- Job: lower shell of a 2.09 kg quadcopter. It stands on the ground, closes the electronics bay and carries the belly's equipment.
- Datum (mm): ground z 0, nose toward −y; positions x/y.
- Shell above: rim 1.5 wide, edge at z 25.3, over a seal squeezed to 0.6. Spline poles of the rim, mirrored: 0/−68 10/−68 19/−70 27/−76 32/−85 38/−85 42/−83 43.5/−74 45.5/−45 46.5/0 45/55 42.6/94 29/97 0/97.
- Frame posts end at z 24: ±20/−47, ±11/73; 2 mm screws from below.
- Charger board: underside z 16.5; 2 mm screws at ±29/−32.5, −12/−57.5.
- Charging coil: 56 across, 3.5 thick, at 0/14, at most 15 above ground.
- Air duct: floor z 16.6, 0.6 seals; openings 27 x 8.4 at 0/−20.8, 7.4 x 8.4 at ±14.4/46.8.
- Lamp, 10 across, at 0/63; range sensor, 14 x 6, at 0/50.
- Rubber foot pads: 8.6 x 14.6 x 3.
- Rain, IP55. 20,000 a year.

Most of the work here is holding equipment at set heights, so I mould the shell in PC-ABS with its posts and rims in one piece. Walls are 1.5 mm.

The floor's inside lies at z 12.5. The coil rests flat on it, inside the 15 mm limit, and its top at z 16 stays 0.6 mm under the duct.

Four hollow feet reach down to z 3, above the pads. They flare upward, which gives draft and a broad root. Standing load averages 2.09 x 9.81 / 4 = 5.1 N a foot.

The screw posts bear on the frame at z 24. That hard stop sets the seal's gap at 0.6 mm, however tight the screws are. The screws, with 0.15 mm a side in their holes, locate the shell on the frame. Four tabs reach past the seam and only guide it into the shell above, with 0.4 mm of play a side.

Raised rims round the air openings end at z 16 and keep the wet air out of the bay. Below them the floor has seven inlet and four outlet slots, 2.8 x 8 mm, which also drain the duct.

CAD program (build123d, mm):

```python
"""Belly shell."""

import math
from functools import cache
from build123d import *

WALL = 1.5
BELLY_Z = 25  # seam of middle and belly shell
KEEL_Z = 11
SOLE_Z = 3
HIP = [(0, -68), (10, -68), (19, -70), (27, -76), (32, -85), (38, -85), (42, -83), (43.5, -74), (45.5, -45), (46.5, 0), (45, 55), (42.6, 94), (29, 97), (0, 97)]
BELLY_NET = [
    [(x, y, KEEL_Z) for x, y in [(0, -58), (8, -58), (15, -59), (22, -62), (28, -66), (31, -67), (33, -65), (34, -60), (35, -40), (35, 0), (33, 50), (28, 72), (18, 76), (0, 76)]],
    [(0, -66, 11.5), (10, -66, 11.5), (19, -68, 11.5), (27, -72, 11.5), (32, -78, 12), (36, -78, 12), (39, -76, 12), (40, -70, 12), (42, -44, 11.5), (43, 0, 11.5), (41, 54, 11.5), (38.6, 88, 12), (27, 91, 12), (0, 91, 12)],
    [(0, -67.7, 19), (10, -67.7, 19), (19.1, -69.7, 19), (27.2, -75.6, 19), (32.2, -84, 19), (37.8, -84, 19), (41.4, -82.2, 19), (43, -74, 19), (45, -45, 19), (46, 0, 19), (44.5, 55, 19), (42.1, 93.3, 19), (29, 96.3, 19), (0, 96.3, 19)],
    [(x, y, BELLY_Z) for x, y in HIP],
]
FEET = [((36.8, -67, 9, 19), (33.3, -60.7, 18.8, 33.4)), ((30, 72, 9, 15), (29, 64, 25, 44))]
FEET_CORNERS = [(4.2, 7, 7, 12), (7, 7, 7, 7)]
PILOT_D, CLEAR_D, HEAD_D, BOSS_D = 1.6, 2.3, 4.3, 4.4  # for 2 mm thread-forming screws
SEAL_GAP = 0.6
BELLY_SCREWS = [(20, -47), (11, 73), (-11, 73), (-20, -47)]
BELLY_SCREW_Z, BELLY_POST_Z = 22.5, 24
LENS_D = 10
COVE_R, RIB_ROOT_R = WALL / 2, 0.4  # inside corners of the mouldings
CHARGER_Y = -45
CHARGER_Z = 16.5
RANGER_Y = 50
LANDING_Y = 63
CHARGER_HOLES = [(29, 12.5), (-29, 12.5), (-12, -12.5)]
DUCT_Z = 16.6
AIR_INLET, AIR_OUTLET, PORT_RIM = (30, 11.4, 2, 0, -20.8), (10.4, 11.4, 2, 14.4, 46.8), 1.5


def smooth(rows, count, eased=False):
    """count rows along the cubic B-spline that has the given rows of numbers as its control points; eased: closer at the ends."""
    degree = min(3, len(rows) - 1)
    spans = len(rows) - degree
    knots = [0] * degree + list(range(spans + 1)) + [spans] * degree
    out = []
    for step in range(count):
        t = spans * (math.sin(math.pi / 2 * step / (count - 1)) ** 2 if eased else step / (count - 1))
        first = min(int(t), spans - 1)
        near = [list(row) for row in rows[first:first + degree + 1]]
        for level in range(1, degree + 1):
            for j in range(degree, level - 1, -1):
                share = (t - knots[j + first]) / (knots[j + first + 1 + degree - level] - knots[j + first])
                near[j] = [a + (b - a) * share for a, b in zip(near[j - 1], near[j])]
        out.append(near[degree])
    return out


def net_rings(net, wall=0.0, axis=(0, 0, 1), eased=False):
    """A net's rings, mirrored and refined, and set in by wall. The first and the last stay flat."""
    axis, rings = Vector(axis), []
    for row in smooth([[v for point in ring for v in point] for ring in net], 2 * len(net) + 1, eased):
        half = [Vector(*row[k:k + 3]) for k in range(0, len(row), 3)]
        ring = [half[-1], *(Vector(-p.X, p.Y, p.Z) for p in half[-2:0:-1]), *half[:-1]]
        rings.append([q for a, b, c in zip(ring[-1:] + ring, ring, ring[1:] + ring) for q in ((a + b) / 2, (a + b * 6 + c) / 8)])
    if not wall:
        return rings
    inner = []
    for i, ring in enumerate(rings):
        below, above = rings[max(i - 1, 0)], rings[min(i + 1, len(rings) - 1)]
        inner.append([p - ((ring[(j + 1) % len(ring)] - p).normalized() + (p - ring[j - 1]).normalized()).cross(above[j] - below[j]).normalized() * wall for j, p in enumerate(ring)])
    for i in (0, -1):
        lift = sum((q - p).dot(axis) for p, q in zip(rings[i], inner[i])) / len(rings[i])
        level = rings[i][0].dot(axis) + (math.copysign(wall, lift) if abs(lift) > wall / 2 else 0)
        inner[i] = [q + axis * (level - q.dot(axis)) for q in inner[i]]
    return inner


def loop(poles):
    """A smooth closed outline with these control points."""
    return Wire([Edge.make_bspline(poles, range(len(poles) + 1), 3, periodic=True)])


def skin(net, wall=0.0, axis=(0, 0, 1), eased=False):
    """The solid lofted through a net; with wall, the room inside it."""
    return Solid.make_loft([loop(ring) for ring in net_rings(net, wall, axis, eased)])


def rounded(corners, inset=0.0, z=0.0):
    """An anticlockwise outline through corners (x, y, radius), set in by inset."""
    points, arcs = [Vector(x, y, z) for x, y, _ in corners], []
    for k, (_, _, radius) in enumerate(corners):
        into, out = (points[k] - points[k - 1]).normalized(), (points[(k + 1) % len(points)] - points[k]).normalized()
        turn = math.atan2(into.cross(out).Z, into.dot(out))
        inward = Vector(0, 0, 1).cross(into + out).normalized()
        tip = points[k] + inward * inset / math.cos(turn / 2)
        radius = max(radius - math.copysign(1, turn) * inset, 0.3)
        reach = radius * abs(math.tan(turn / 2))
        arcs.append((tip - into * reach, tip + inward * math.copysign(radius / math.cos(turn / 2) - radius, turn), tip + out * reach))
    return Wire([edge for k, arc in enumerate(arcs) for edge in (Edge.make_line(arcs[k - 1][2], arc[0]), Edge.make_three_point_arc(*arc))])


def oblong(width, length, radius, x=0, y=0):
    return [(x + sx * width / 2, y + sy * length / 2, radius) for sx, sy in ((1, -1), (1, 1), (-1, 1), (-1, -1))]


def drafted(corners, *levels, on=Plane.XY):
    """A drafted or chamfered extrusion of an outline; each level is (height, inset)."""
    if len(levels) == 2 and levels[0][1] == levels[1][1]:
        return on.location * Solid.extrude(Face(rounded(corners, levels[0][1], levels[0][0])), (0, 0, levels[1][0] - levels[0][0]))
    return on.location * Solid.make_loft([rounded(corners, inset, z) for z, inset in levels], ruled=True)


def coved(room, way, radius=COVE_R):
    """A pocket whose floor, at the end that way points to, meets its walls in a radius."""
    return room.fillet(radius, room.faces().sort_by(Axis((0, 0, 0), way))[-1].edges())


def peg(x, y, z0, z1, d, draft=0.0, on=Plane.XY):
    """A round boss or core pin from z0 to z1; it is d across at z1 and grows toward z0 by its draft."""
    base = Plane((x, y, z0), z_dir=(0, 0, z1 - z0))
    height = abs(z1 - z0)
    shape = Solid.make_cone(d / 2 + height * math.tan(math.radians(draft)), d / 2, height, base) if draft else Solid.make_cylinder(d / 2, height, base)
    return on.location * shape


def clipped(shapes, body):
    """Ribs and bosses, cut back to what lies inside a body."""
    return body.intersect(Compound(list(shapes))).solids()


def pair(*shapes):
    """The shapes and their mirror images across the centre plane."""
    return [*shapes, *(shape.mirror(Plane.YZ) for shape in shapes)]


@cache
def belly_body(wall=0.0):
    return skin(BELLY_NET, wall)


def feet(wall=0.0):
    tops = [[(x, y, r) for (x, y, _), r in zip(oblong(*top[2:], 0, *top[:2]), radii)] for (_, top), radii in zip(FEET, FEET_CORNERS)]
    return pair(*(Solid.make_loft([rounded(oblong(*sole[2:], 3, *sole[:2]), 0.8 * wall, SOLE_Z + wall), rounded(top, 1.1 * wall, 20 + wall / 3)]) for (sole, _), top in zip(FEET, tops)))


def rim_x(net_ring, y):
    """Half the width of a seam at y, along the flank."""
    return min((row for row in smooth(net_ring[5:], 400)), key=lambda row: abs(row[1] - y))[0]


def seam_tabs(rim, seam_z, way, places, body):
    """Ribs on a shell's wall that reach past the seam and guide the next shell, with 0.4 of play a side"""
    spots = [(rim_x(rim, y) - WALL, y) for y in places]
    tips = [drafted(oblong(2.2, 1.5, 0.6, x - 1.5, y), (seam_z - way * 1.5, 0), (seam_z + way * 2.8, 0.1)) for x, y in spots]
    ribs = [drafted(oblong(3.3, 1.6, 0.4, x - 1.15, y), (seam_z - way * 12, -0.2), (seam_z - way * 0.3, 0)) for x, y in spots]
    return pair(*tips, *clipped(ribs, body))


def belly_wells():
    return [peg(x, y, 5, BELLY_SCREW_Z, HEAD_D, 1) for x, y in BELLY_SCREWS]


def air_ports():
    width, length, corner, x, y = AIR_OUTLET
    return [AIR_INLET, AIR_OUTLET, (width, length, corner, -x, y)]


floor = KEEL_Z + WALL
with BuildPart() as shell:
    add([belly_body(), *feet()])
    add([belly_body(WALL), *(coved(foot, (0, 0, -1)) for foot in feet(WALL))], mode=Mode.SUBTRACT)
    split(bisect_by=Plane.XY.offset(BELLY_Z - SEAL_GAP / 2), keep=Keep.BOTTOM)
    add(seam_tabs(HIP, BELLY_Z - SEAL_GAP / 2, 1, (-36, 20), belly_body(WALL / 2)))
    add([peg(x, y, floor - 0.6, BELLY_POST_Z, 6.7, 1) for x, y in BELLY_SCREWS])
    add([peg(x, CHARGER_Y + y, floor - 0.5, CHARGER_Z, BOSS_D, 1) for x, y in CHARGER_HOLES])
    add([drafted(oblong(*port), (floor - 0.5, -0.06), (DUCT_Z - SEAL_GAP, 0)) for port in air_ports()])
    fillet(shell.edges(Select.NEW), RIB_ROOT_R)
    add([coved(drafted(oblong(*port), (floor, PORT_RIM + 0.06), (DUCT_Z, PORT_RIM)), (0, 0, -1), RIB_ROOT_R) for port in air_ports()], mode=Mode.SUBTRACT)
    add(belly_wells(), mode=Mode.SUBTRACT)
    add([peg(x, y, 20, 26, CLEAR_D) for x, y in BELLY_SCREWS], mode=Mode.SUBTRACT)
    add([peg(x, CHARGER_Y + y, CHARGER_Z, floor - 0.4, PILOT_D, 0.5) for x, y in CHARGER_HOLES], mode=Mode.SUBTRACT)
    with BuildSketch(Plane.XY.offset(KEEL_Z - 1)):  # sensor windows, and the duct's slots, which also drain it
        with Locations((0, LANDING_Y)):
            Circle(LENS_D / 2 + 0.05)
        with Locations((0, RANGER_Y)):
            SlotOverall(14.1, 6.1)
        for width, length, _, x, y in air_ports():
            with Locations((x, y)):
                with GridLocations(3.9, 0, round((width - 3) / 3.9), 1):
                    RectangleRounded(2.8, length - 3.4, 0.6)
    extrude(amount=4, mode=Mode.SUBTRACT)

result = shell.part
```
